The round door of a vacuum furnace needs a rim that seals, takes the clamps and joins the door's double wall. Datum: the door's axis and the sealing plane.
- It shuts on a flat chamber flange, 1220 inside and 1370 outside.
- On its back are welded a dished wall, 1220 inside and 8 thick, and an outer wall, 1276 inside and 4 thick, with water at 3 bar between them.
- Eight clamps press at radius 667 on blocks welded to the back, from radius 648 outward.
- Two hinge arms, 531 to 571 above and below the axis, are welded to its rim and back and carry the door, about 330 kg.
- Vacuum presses the door on with 130 kN. Gas pushes it off with up to 17.7 kN per clamp.
- The seal is an O-ring 1270 × 10, which must stay in the door when it swings open.
- 12 a year.

The walls welded to it are stainless, so this is a rolled ring of 304L, turned all over: 1220 inside, 1340 outside and 30 thick. The outside radius of 670 keeps the clamp line at 667 over solid metal.

The O-ring has to stay put on an open door, so its groove is a dovetail, 9 mm wide at the mouth and 15 at the floor. A depth of 7.8 squeezes the 10 mm cord by 22%. It is centred on radius 640, the middle of the ring, so equal lands remain on both sides. Behind it are 22 mm of steel, with the water against the back next to it.

Welding walls, blocks and hinge arms to it will warp the ring. The sealing face and groove are therefore turned last, on the finished door. The front edges are chamfered 1.5.

The model, in CadQuery:

```python
"""Door flange."""

import cadquery as cq

BORE_R = 610
EDGE = 1.5
EDGE_BREAK = 0.5
GROOVE_DEEP = 0.78
DOVETAIL = (0.9, 1.5)  # mouth and floor, in cords, of the groove that keeps the O-ring in the door
DOOR_R, DOOR_T, DOOR_SEAL, DOOR_CORD = 670, 30, 1270, 10


def dovetail_section(seal, cord, face, into):
    (mouth, floor), middle, deep = DOVETAIL, (seal + cord) / 2, face + into * GROOVE_DEEP * cord
    flank = [(mouth, face), (floor, deep - into), (floor, deep)]
    return [(middle + s * w * cord / 2, z) for s in (1, -1) for w, z in flank[::s]]


groove = (
    cq.Workplane("XY")
    .polyline(dovetail_section(DOOR_SEAL, DOOR_CORD, 0, -1))
    .close()
    .revolve(360, (0, 0, 0), (0, 1, 0))
)

flange = (
    cq.Workplane("XZ")
    .circle(DOOR_R)
    .circle(BORE_R)
    .extrude(DOOR_T)
    .faces(">Y")
    .edges()
    .chamfer(EDGE)
    .faces("<Y")
    .edges(cq.selectors.RadiusNthSelector(-1))
    .chamfer(EDGE_BREAK)
    .cut(groove)
)

result = flange
```
